- Needed: a spring that presses one moving blade of a knife switch onto its two fixed contacts, with 25 to 32 N at each.
- It sits in a rotor opening 17 mm high, between the opening's flat wall and the blade's outer face.
- That gap is 4.4 mm with the switch open and 4.0 mm closed.
- The blade has two round seats, 3.2 mm in diameter and 1 mm deep, 17 mm either side of the rotor's axis.
- The spring must also hold the open blade centred and square to the wall.
- It goes in last, by hand from the end of the opening, with no fasteners.
- 180,000 a year, for about 7,000 cycles each, close to warm copper.

With only 4 mm of height, a bowed leaf fits where coils would not. I stamp it from hard 301 strip, 0.5 mm thick.

The middle lies flat on the wall and ends in two heels 10 mm apart. These, 15 mm wide, keep the blade square. Each arm tapers from 15 mm at the heel to a 2 mm tip, which spreads the bending along it. The tips hook over by a further 34°, to 50° from the wall, and stand in the blade's seats, so the leaf locks itself in place.

Arm and half the middle together yield about 0.06 mm/N. The arms are formed 6° further than they sit, which is 1.3 mm at the tip. With 0.4 mm more on closing, the force is 1.7/0.06 = 28 N. Bending stress at the heel is 28 × 12.6/(15 × 0.5²/6) = 565 MPa, moderate for hard strip. Bends have a 2 mm inside radius, four thicknesses, so that it doesn't crack.

The part in CadQuery (millimetres):

```python
"""Contact leaf, drawn as it sits in the open switch. Form each arm 6° further from the wall than drawn."""

from math import cos, radians, sin
import cadquery as cq

BAR_T = 3
OPENING_W = 16
BLADE_T = 2.5
PEG_H = 1
PEG_AT = 17
LOCATOR_T = BAR_T - 0.8  # the knife spreads the open blades by the difference
LEAF_T, LEAF_W, LEAF_R, LEAF_TIP, LEAF_CROWN, HOOK_L, HOOK_ANGLE = 0.5, 15, 2, 2, 5, 2.4, 50
LEAF_END = cq.Vector(PEG_AT + 0.6, LOCATOR_T / 2 + BLADE_T - PEG_H - (OPENING_W - LEAF_T) / 2 + LEAF_T / 2 * cos(radians(HOOK_ANGLE)))
LEAF_KNEE = LEAF_END - cq.Vector(HOOK_L * cos(radians(HOOK_ANGLE)), -HOOK_L * sin(radians(HOOK_ANGLE)))
LEAF_HEEL = cq.Vector(LEAF_CROWN, 0)


def prism(corners, reach):
    """A prism through corners (x, y) or (x, y, radius), reaching equally far above and below XY."""
    body = (
        cq.Workplane("XY", origin=(0, 0, -reach))
        .polyline([c[:2] for c in corners])
        .close()
        .extrude(2 * reach)
    )
    for x, y, radius in (c for c in corners if len(c) == 3):
        body = body.edges(cq.selectors.NearestToPointSelector((x, y, 0))).fillet(radius)
    return body


def both_sides(corners):
    """The right half of an outline, completed by its mirror image."""
    return [*corners, *[(-c[0], *c[1:]) for c in reversed(corners)]]


def bent(middle, thickness, radius):
    """The section corners of a strip bent to the left, from its middle line and inside radius."""
    points = [cq.Vector(*p) for p in middle]
    steps = [(b - a).normalized() for a, b in zip(points, points[1:])]
    normals = [cq.Vector(s.y, -s.x) for s in steps]

    def side(distance, bend):
        line = [
            p + (m + n) * (distance / (1 + m.dot(n)))
            for p, m, n in zip(points, [normals[0], *normals], [*normals, normals[-1]])
        ]
        return [(line[0].x, line[0].y), *[(p.x, p.y, bend) for p in line[1:-1]], (line[-1].x, line[-1].y)]

    return side(thickness / 2, radius + thickness) + side(-thickness / 2, radius)[::-1]


def leaf_outline(neck, reach):
    return both_sides([(LEAF_CROWN, -LEAF_W / 2, 2), (neck, -LEAF_TIP / 2, 2), (reach, -LEAF_TIP / 2, 0.3),
                       (reach, LEAF_TIP / 2, 0.3), (neck, LEAF_TIP / 2, 2), (LEAF_CROWN, LEAF_W / 2, 2)])


# two heels bear on the rotor and hold the blades square; the hooked tips stand in the blade's seats
middle = both_sides([(p.x, p.y) for p in (LEAF_END, LEAF_KNEE, LEAF_HEEL)])
leaf = prism(bent(middle, LEAF_T, LEAF_R), LEAF_W).rotate((0, 0, 0), (1, 0, 0), 90)
leaf = leaf.intersect(prism(leaf_outline(LEAF_KNEE.x, LEAF_END.x + 1), OPENING_W))

result = leaf
```
